On top of a cargo drone's hub, a removable deck closes a hatch and carries the electronics. Positions are in mm from the hub's centre, with +y to the rear.

- The hatch is an octagon, 248 across its flats, in a 3 mm plate. Eight arms push that plate inward with up to 4 kN each; the deck must help to carry this across the opening.
- M5 threads wait at radius 158, at 22.5° and every 45° on, and at radius 137 at 45°, 135°, 225° and 315°.
- Stuck on top: flight controller, 64 square at (0, 15); radio, 50 × 70 at (80, 0); antenna stand, 56 across at (0, 150).
- Supply board on M3 pressed standoffs at (±50, −110 ±33), hole 4.2.
- Leads rise at (96, ±63) and (70, 63), through grommets for 14 mm holes, and two plugged leads at (±7.5, −42).
- Outdoor use; 50 a year.

A loose lid would leave the hatch as a hole in a loaded plate, so this deck is screwed down all round. Twelve M5 screws, in 5.5 mm holes, pass the plate's compression into it. I cut it from 2 mm 7075 by laser. How much it takes, and its margin against buckling, should be tested under load.

The octagon is 153 mm from centre to flat, which laps the hatch by 29 mm and leaves about 4 mm of metal outside the corner screws. Only the rear flat moves out, to 180 mm, because the antenna stand ends at 178.

Three 14 mm holes take the grommets. The two plugged leads share one slot, 14 mm wide and 29 mm long, so they can be drawn through side by side. The four standoff holes are 4.2 mm. Everything else is stuck on and needs no hole.

The model, in CadQuery:

```python
"""Avionics deck. Screwed down all round, it carries the upper plate's forces across the hatch; its tail bears the rear antenna."""

import math
import cadquery as cq

ARMS = 8
ARM_PITCH = 360 / ARMS
FIRST_ARM = 247.5
CLEAR = {3: 3.4, 4: 4.5, 5: 5.5, 6: 6.6, 8: 9}  # ISO 273, medium
TIE_R = 137
DECK_FLAT = 153
DECK_TAIL = 180
DECK_T = 2
DECK_SCREW_R = 158
STANDOFF_HOLE = {3: 4.2, 4: 7.1}
UPLINK_AT = (7.5, -42)
RADIO_X = 80
RADIO = (50, 70, 19)
RADIO_JACK_X = 16
RADIO_STOP_X = -10
GROMMET_OFF = 28
SUPPLY_Y = -110
SUPPLY_SCREW = (50, 33)
FEED_HOLE = 14


def polar(r, angle):
    return r * math.cos(math.radians(angle)), r * math.sin(math.radians(angle))


def four(x, y):
    return [(x, y), (-x, y), (-x, -y), (x, -y)]


def corners(edges):
    """The corners of a polygon whose edges are (direction of the normal, distance)."""
    points = []
    for (a, p), (b, q) in zip(edges, edges[1:] + edges[:1]):
        (ax, ay), (bx, by) = polar(1, a), polar(1, b)
        points.append(((p * by - q * ay) / (ax * by - ay * bx), (q * ax - p * bx) / (ax * by - ay * bx)))
    return points


def arm_angle(k):
    return FIRST_ARM + k * ARM_PITCH


GAPS = [k * ARM_PITCH for k in range(ARMS)]
DECK_NUTS = [polar(DECK_SCREW_R, arm_angle(k)) for k in range(ARMS)]
TIES = [polar(TIE_R, a) for a in GAPS[1::2]]
SUPPLY_SCREWS = [(x, y + SUPPLY_Y) for x, y in four(*SUPPLY_SCREW)]
RADIO_WAYS = [(RADIO_X + x, y * (RADIO[1] / 2 + GROMMET_OFF)) for x, y in ((RADIO_JACK_X, 1), (RADIO_JACK_X, -1), (RADIO_STOP_X, 1))]

deck = (
    cq.Workplane("XY")
    .polyline(corners([(a, DECK_TAIL if a == 90 else DECK_FLAT) for a in GAPS]))
    .close()
    .extrude(DECK_T)
    .edges("|Z")
    .fillet(8)
)
deck = (
    deck.faces(">Z")
    .workplane(origin=(0, 0, DECK_T))
    .pushPoints([(0, UPLINK_AT[1])])
    .slot2D(2 * UPLINK_AT[0] + FEED_HOLE, FEED_HOLE)
    .cutThruAll()
    .pushPoints(DECK_NUTS + TIES)
    .hole(CLEAR[5])
    .pushPoints(SUPPLY_SCREWS)
    .hole(STANDOFF_HOLE[3])
    .pushPoints(RADIO_WAYS)
    .hole(FEED_HOLE)
)

result = deck
```
